Please design the upright that guides a stacker's fork carriage. Each truck has a right and a left one, 240 a year in all.

It stands on a leg whose top is 80 mm above the floor. Two rollers of 77.7 diameter and 23 width run in it, 405 apart, the upper one's centre at 530 when lowered. They travel 1,140. Measured inward from the upright's outer face, they lie between 17 and 40. A thrust roller in each pin can be set to a face 10 to 13 inside that outer face. At full load each roller pushes fore or aft with 11 kN.

On the outer face, cladding is held by M6 screws at heights of 1,100, 1,368 and 1,636, 11 mm forward of the rollers' centre line. Transport stays use M6 at 1,668, 34 forward. The carriage must not leave the top if the ram's own stop fails. The head above leaves room up to 1,769, where the holders of its lights cross over the upright.

Rolled mast section does this job as it comes: a channel in S355 with thick flanges for the rollers to run on. I saw it to length, then only drill and tap it.

The section is 102 deep and 42 wide with walls of 11.5. Its track of 79 gives the 77.7 rollers 1.3 mm, which covers the rolled section's tolerance. The roller pair bends it with 11 kN × 405 mm = 4.5 kN m. On a section modulus of 48 cm³ that is 92 MPa.

It runs from 80 to 1,760. At full lift the upper roller's top is at 1,709. An M12 thread at 1,720 takes a stop screw whose shank lies 5 mm above the roller, so it touches only if the ram overruns.

Each M6 hole is tapped twice, mirrored about the middle. One piece then fits either side of the truck. The tracks are masked when the frame is powder-coated.

CAD program (CadQuery, mm):

```python
"""Mast channel. Drawn with its back on y = 0, open toward +y. Both rows are tapped, so that it fits either side."""

import cadquery as cq

SIDES = (-1, 1)  # right, left

MAST_FRONT, MAST_DEEP, MAST_FLANGE, MAST_TOP = -137, 102, 42, 1760
MAST_TRACK = 79  # for combined bearings of 77.7, with room for the rolled section's tolerance
MAST_WALL = (MAST_DEEP - MAST_TRACK) / 2
MAST_X = MAST_FRONT - MAST_DEEP / 2
CLAD_Z = 1368
CLAD_PITCH = 268
CLAD_SCREW_X = -177
LEG_Z1 = 80
LIFT = 1140
ROLLER_ZS = (125, 530)
ROLLER_D = 77.7
LIFT_STOP_Z = ROLLER_ZS[1] + LIFT + ROLLER_D / 2 + 6 + 5  # 5 beyond the stroke, which the ram's own stop ends; they keep the carriage in the mast
MAST_SCREW_X, MAST_SCREW_Z = -154, 1668  # they blank the holes of the transport stays

channel = (
    cq.Workplane("XY", origin=(0, 0, LEG_Z1))
    .box(MAST_DEEP, MAST_FLANGE, MAST_TOP - LEG_Z1, centered=(True, False, False))
    .cut(
        cq.Workplane("XY", origin=(0, MAST_WALL, LEG_Z1))
        .box(MAST_TRACK, MAST_FLANGE - MAST_WALL, MAST_TOP - LEG_Z1, centered=(True, False, False))
    )
)

result = (
    channel.copyWorkplane(cq.Workplane("XZ"))
    .pushPoints([(s * (CLAD_SCREW_X - MAST_X), CLAD_Z + k * CLAD_PITCH) for s in SIDES for k in (-1, 0, 1)])
    .hole(6, MAST_WALL)
    .pushPoints([(s * (MAST_SCREW_X - MAST_X), MAST_SCREW_Z) for s in SIDES])
    .hole(6, MAST_WALL)
    .pushPoints([(0, LIFT_STOP_Z)])
    .hole(12, MAST_WALL)
)
```
